In a pneumatic gripper, the piston drives a wedge in front and carries a switch target behind. Positions in mm, rearward from the cylinder's front floor, piston at its front stop.
- Cylinder: 16 bore. The rear stop is a plug whose face is at 10.3; the stroke is 4.6. Air enters at each end face.
- Guides: a 6.0 bush from −3.5 to −0.1, and a 4.0 bore through the 3.2 long plug.
- O-rings: 13×1.5 on the piston; the rod slides in a 6×1.5 and the tail in a 4×1, each in its seat before the shank enters.
- Wedge: bears at −12.7. Ahead of that it has a 4.0 bore, 1.7 deep; behind, a slot 4.6 wide and 1 deep. An M2.5 screw enters 4.3 from the front. The wedge must be centred and unable to turn.
- Switch target: 4.0 socket, seated at 15.3, with an M2 screw entering 4.
- Force at 8 bar: 151 N forward, 138 N rearward.
- Yearly need: 1,000.

Rod, piston and tail are one piece of 303 stainless steel, so no joint can loosen or leak. It is turned from bar, the nose's flats are milled, and pin, rod and tail are ground in one holding to stay in line.

The bush and plug do the guiding: rod 5.96 mm, tail 3.96 mm. The skirt, at 15.88 mm, stays off the bore. A 12 mm boss stands 0.6 mm proud in front and 1.6 mm behind. These bosses are the end stops and leave a gap for air to reach the piston's face.

A 3.98 mm pin centres the wedge with 0.02 mm of play, and two flats 4.5 mm apart stop it turning. The M2.5 screw takes the rearward pull: 138 N / 3.4 mm² = 41 MPa.

Rod and tail each have a 0.8 mm long lead-in of about 20°, so they open their O-rings without cutting them.

CAD program (CadQuery, mm):

```python
"""Piston, built about z, which runs rearward. At the front stop the cylinder's front floor is at z = 2.5 (BORE_X)."""

from math import radians, tan
import cadquery as cq

JAW_STROKE, WEDGE_ANGLE = 3, 33  # the angle is taken from the piston's axis
PISTON_STROKE = JAW_STROKE / tan(radians(WEDGE_ANGLE))
EDGE = 0.3
FINE_EDGE = 0.2
LEAD_SLOPE = tan(radians(20))  # ISO 3601-2, of each lead-in that squeezes an O-ring
DRILL_POINT = 140
M1_6, M2, M2_5, M3 = 1.6, 2, 2.5, 3
PITCH = {M1_6: 0.35, M2: 0.4, M2_5: 0.45, M3: 0.5}  # ISO 261, coarse
BORE = 16
BORE_X = 2.5
PLUG_X = 12.8
M2_THREAD, M2_DRILL = 4.6, 5.4  # depths of blind M2 holes
ROD_D, TAIL_D = 6, 4
ROD_PLAY = 0.04
PISTON_PLAY = 0.12
PISTON_BOSS_D, SKIRT_X, PISTON_SEAL_X = 12, (3.1, 6.6), 4.8
PISTON_REAR = PLUG_X - PISTON_STROKE
BIG_GROOVE_WIDTH = 2
BIG_GROOVE_DEPTH = 1.25
SHANK_LEAD = 0.8  # length of the lead-ins on rod and tail
NOSE_D, NOSE_LENGTH = 5.4, 1.2
KEY_WIDTH, KEY_DEPTH, KEY_PLAY = 4.6, 1, 0.1  # the nose's two flats, in the wedge's slot
PIN_D, PIN_LENGTH, PIN_PLAY = 4, 1.5, 0.02  # the nose's ground pin centres the wedge, and with it the grip
NOSE_THREAD, NOSE_DRILL = 5.1, 6.1  # M2.5
TAIL_X = 17.8
WEDGE_X = -9.2


def drilled(d, depth, thread_d=0, thread_depth=0, point=DRILL_POINT):
    """A blind hole down from z = 0, ending in the drill's point; its thread is plain, at the major diameter."""
    mouth = [(thread_d / 2, 0), (thread_d / 2, -thread_depth), (d / 2, -thread_depth)] if thread_d else [(d / 2, 0)]
    profile = [(0, 0), *mouth, (d / 2, -depth), (0, -depth - d / 2 / tan(radians(point / 2)))]
    return cq.Workplane("XZ").polyline(profile).close().revolve(360, (0, 0), (0, 1))


def tapped(d, thread_depth, drill_depth, point=DRILL_POINT):
    return drilled(d - PITCH[d], drill_depth, d, thread_depth, point)


NOSE_X = WEDGE_X - KEY_DEPTH

# Centring pin, keyed nose, rod, piston and tail in one piece; the raised bosses end the stroke and let the air in
tip, pin, rod, skirt, tail = NOSE_X - PIN_LENGTH, PIN_D - PIN_PLAY, ROD_D - ROD_PLAY, BORE - PISTON_PLAY, TAIL_D - ROD_PLAY
start = NOSE_X + NOSE_LENGTH
skirt_front, skirt_rear = SKIRT_X
groove_front, groove_rear = PISTON_SEAL_X - BIG_GROOVE_WIDTH / 2, PISTON_SEAL_X + BIG_GROOVE_WIDTH / 2
groove_r = BORE / 2 - BIG_GROOVE_DEPTH
profile = [
    (0, tip),
    (pin / 2 - EDGE, tip),
    (pin / 2, tip + EDGE),
    (pin / 2, NOSE_X),
    (NOSE_D / 2, NOSE_X),
    (NOSE_D / 2, start),
    (rod / 2, start + SHANK_LEAD),
    (rod / 2, BORE_X),
    (PISTON_BOSS_D / 2, BORE_X),
    (PISTON_BOSS_D / 2, skirt_front),
    (skirt / 2 - FINE_EDGE, skirt_front),
    (skirt / 2, skirt_front + FINE_EDGE),
    (skirt / 2, groove_front),
    (groove_r, groove_front),
    (groove_r, groove_rear),
    (skirt / 2, groove_rear),
    (skirt / 2, skirt_rear - FINE_EDGE),
    (skirt / 2 - FINE_EDGE, skirt_rear),
    (PISTON_BOSS_D / 2, skirt_rear),
    (PISTON_BOSS_D / 2, PISTON_REAR),
    (tail / 2, PISTON_REAR),
    (tail / 2, TAIL_X - SHANK_LEAD),
    (tail / 2 - SHANK_LEAD * LEAD_SLOPE, TAIL_X),
    (0, TAIL_X),
]
piston = cq.Workplane("XZ").polyline(profile).close().revolve(360, (0, 0), (0, 1))

flats = (
    cq.Workplane("XY", origin=(0, 0, NOSE_X))
    .rarray(1, ROD_D + KEY_WIDTH - KEY_PLAY, 1, 2)
    .rect(ROD_D, ROD_D)
    .extrude(NOSE_LENGTH)
)
nose_hole = tapped(M2_5, NOSE_THREAD, NOSE_DRILL).rotate((0, 0, 0), (1, 0, 0), 180).translate((0, 0, tip))
tail_hole = tapped(M2, M2_THREAD, M2_DRILL).translate((0, 0, TAIL_X))

result = piston.cut(flats).cut(nose_hole).cut(tail_hole)
```
